A drag chain brings two cables to a moving unit on a dispenser's table. This part joins the chain's upper end to the unit's upright side and travels with it. Distances out are from that side; heights are from the upper of its two nuts.
- The side has two M3 nuts, one 14 below the other.
- The chain's end has two M3 threads, 10 apart in a line pointing away from the side, their middle 77 out and neither fore nor aft of the nuts. They open upward at height 12.
- The chain runs fore-aft, level with the nuts. Its fixed end varies a little sideways, and this end has to be set in line with it.
- Chain, cables and acceleration load it with up to 10 N in any direction.
- One to a machine, 300 a year, in a workshop with glue about.

The nuts face sideways and the chain's threads face up, so an angle joins them: 3 mm mild steel S235, cut by laser and folded once, then zinc plated.

The horizontal leg is 93 mm long and 38 mm wide and lies on top of the chain's end. Both chain screws share one slot, 3.4 mm wide and 70 mm between centres, along which the end is set before they are tightened. The other leg hangs 36 mm down the side, with two 3.4 mm holes for the nuts.

The horizontal leg's two free corners travel with the unit, where square ones can cut a hand. Both are therefore rounded to a radius of 5 mm.

At the bend, 10 N at 77 mm gives 770 N mm. The section there is 38 x 3 mm, so the stress is 770 / (38 x 3² / 6) = 14 N/mm², and the chain's end dips by about 0.1 mm. The inner bend radius equals the sheet's thickness, which folds without cracking.

The model, in CadQuery:

```python
"""Chain bracket, drawn upside down: z runs down from the top of the horizontal leg, and x out from the side.
The origin is at the middle of that leg; the side is at x = -46.5, and the upper nut at z = 15."""

import cadquery as cq

CLEARANCE = 3.4  # ISO 273 medium, M3
LENGTH, WIDTH, HEIGHT = 93, 38, 36
T = 3
R = 3  # inside the bend
ARM_SCREWS = [(0, 15), (0, 29)]  # y, z
ARM_CHAIN_SCREW_X = 35.5  # the chain's outermost screw
ARM_SLOT = 70  # along the bracket, to set the chain's end
ARM_CORNER = 5  # radius of the free corners, which travel within reach of hands

side = -LENGTH / 2
outer = R + T

sheet = (
    cq.Workplane("XZ")
    .moveTo(LENGTH / 2, 0)
    .lineTo(side + outer, 0)
    .tangentArcPoint((side, outer), relative=False)
    .lineTo(side, HEIGHT)
    .lineTo(side + T, HEIGHT)
    .lineTo(side + T, outer)
    .tangentArcPoint((side + outer, T), relative=False)
    .lineTo(LENGTH / 2, T)
    .close()
    .extrude(WIDTH / 2, both=True)
    .edges("|Z")
    .edges(">X")
    .fillet(ARM_CORNER)
)

arm_slot = (
    cq.Workplane("XY")
    .center(ARM_CHAIN_SCREW_X + 2 - ARM_SLOT / 2, 0)
    .slot2D(ARM_SLOT + CLEARANCE, CLEARANCE)
    .extrude(T)
)

holes = (
    cq.Workplane("YZ", origin=(side, 0, 0))
    .pushPoints(ARM_SCREWS)
    .circle(CLEARANCE / 2)
    .extrude(T)
)

result = sheet.cut(arm_slot).cut(holes)
```
